Lowest tube of a telescoping hand-truck leg. Heights are from the axle's centre.

- Its foot is pressed into a socket for a 28 x 20 mm section with 9 mm corners, from -15 to 42 mm. The 6 mm axle crosses its narrow edges.
- A 24 x 16 mm tube slides inside. At its foot is a lock head, 26 x 18 mm, which must stop when its top reaches 289 mm.
- Lock pins, 4.8 mm, enter the edge toward the truck's middle at 53 mm and the opposite edge at 277 mm.
- A guide bush fills the mouth at 348 mm. A collar latches into both flats with barbs 5.2 mm wide, their tops at 329.8 mm.
- Fore-and-aft bending: 24 N m at the axle, 16 N m at 289 mm. A stop presses 570 N on the rear flat at 20 to 35 mm, where the head must still pass.
- Used in rain; 200,000 a year.
- The shop punches strip but can't press inside closed tube.

The tube must guide a sliding head, stop it, and take the hinge's thrust on the same flat. It is mild steel, painted, with a 0.8 mm wall. That leaves a bore of 26.4 x 18.4 mm, 0.2 mm clear of the head on each side. Whether the flat stays free of dents at 570 N is to be tested.

The stops are bridges pressed inward from both flats, 8.4 mm wide and 0.9 mm deep. They leave 16.6 mm between them: the 16 mm tube passes and the 18 mm head doesn't. Because the shop can't press them from inside, bridges and barb windows are punched in flat strip, which is then closed and seam-welded. The seam lies away from the track of the lock pin that enters at 277 mm. A weld bead over 0.4 mm high would take up the clearance of both sides and jam the head, so the bead inside is trimmed after welding to 0.1 mm or less along the whole tube, which leaves the head 0.3 mm of play. The inner stage has to enter from the foot.

Bending gives 24,000 / 360 = 67 MPa at the axle and 16,000 / 236 = 68 MPa at the bridges, far below yield at 235 MPa. The lock holes are 5.5 mm, drilled after welding.

CAD program (OpenSCAD, mm):

```openscad
// Outer tube.

$fn = 96;

AXLE_D = 6;
BORE = 6.3;
OUTER = [28, 20, 9];
TUBE_WALL = 0.8;  // the outer tube's flat takes the thrust of the hinge's stop
SOCKET = [-18, 42];
BARB_W = 5.2;
BARB_Z = 328;
LANCE_H = 5;
LOCK_HOLE = 5.5;
HEAD = 12;
SPIGOT = 26;
LOWER_Z = AXLE_D / 2 + HEAD;
UPPER_Z = LOWER_Z + SPIGOT + HEAD;
LIFT = 262;
OUTER_ENDS = [SOCKET[0] + 3, 348];
OUTER_LANCE = [0, LOWER_Z + HEAD + LIFT, 8.4, 0.9];  // x, z of the stop, width, depth

OUTER_HOLES = [  // z, y, diameter, wall
    [0, 0, BORE, "x"],
    [UPPER_Z, 0, LOCK_HOLE, "-x"],
    [LOWER_Z + LIFT, 0, LOCK_HOLE, "+x"]
];
OUTER_WINDOW = [BARB_Z, BARB_W + 0.8, 4];  // z, width, height

eps = 0.01;

// A length of a rounded section, made smaller all round by inset.
module bar(size, z0, z1, inset = 0) {
    r = size[2];
    translate([0, 0, z0])
        linear_extrude(z1 - z0)
            offset(r = r - inset)
                square([size[0] - 2 * r, size[1] - 2 * r], center = true);
}

// A round hole through one side wall, or through both for "x".
module wall_hole(d, wall) {
    reach = OUTER[0];
    rotate([0, wall == "-x" ? -90 : 90, 0])
        cylinder(d = d, h = wall == "x" ? 2 * reach : reach, center = wall == "x");
}

module window() {
    translate([0, 0, OUTER_WINDOW[0]])
        cube([OUTER_WINDOW[1], OUTER[1] + 2 * eps, OUTER_WINDOW[2]], center = true);
}

module lance_slot() {
    width = OUTER_LANCE[2];
    translate([OUTER_LANCE[0] - width / 2, -OUTER[1] / 2 - eps, OUTER_LANCE[1]])
        cube([width, OUTER[1] + 2 * eps, LANCE_H]);
}

// A strip of the wall pressed inwards, its ends run into the wall by eps.
module lance() {
    depth = OUTER_LANCE[3];
    x = OUTER_LANCE[2] / 2;
    y = OUTER[1] / 2;
    bridge = [
        [-x - eps, y], [-x, y], [depth - x, y - depth],
        [x - depth, y - depth], [x, y], [x + eps, y]
    ];
    translate([OUTER_LANCE[0], 0, OUTER_LANCE[1]])
        linear_extrude(LANCE_H)
            polygon(concat(
                [for (p = bridge) [p[0], p[1] - TUBE_WALL]],
                [for (i = [len(bridge) - 1 : -1 : 0]) bridge[i]]
            ));
}

module outer_tube() {
    // The seam's bead, trimmed inside to 0.1 or less along the whole tube, is left off
    difference() {
        bar(OUTER, OUTER_ENDS[0], OUTER_ENDS[1]);
        bar(OUTER, OUTER_ENDS[0] - eps, OUTER_ENDS[1] + eps, TUBE_WALL);

        for (hole = OUTER_HOLES)
            translate([0, hole[1], hole[0]])
                wall_hole(hole[2], hole[3]);

        window();
        lance_slot();
    }

    lance();
    mirror([0, 1, 0]) lance();
}

outer_tube();
```
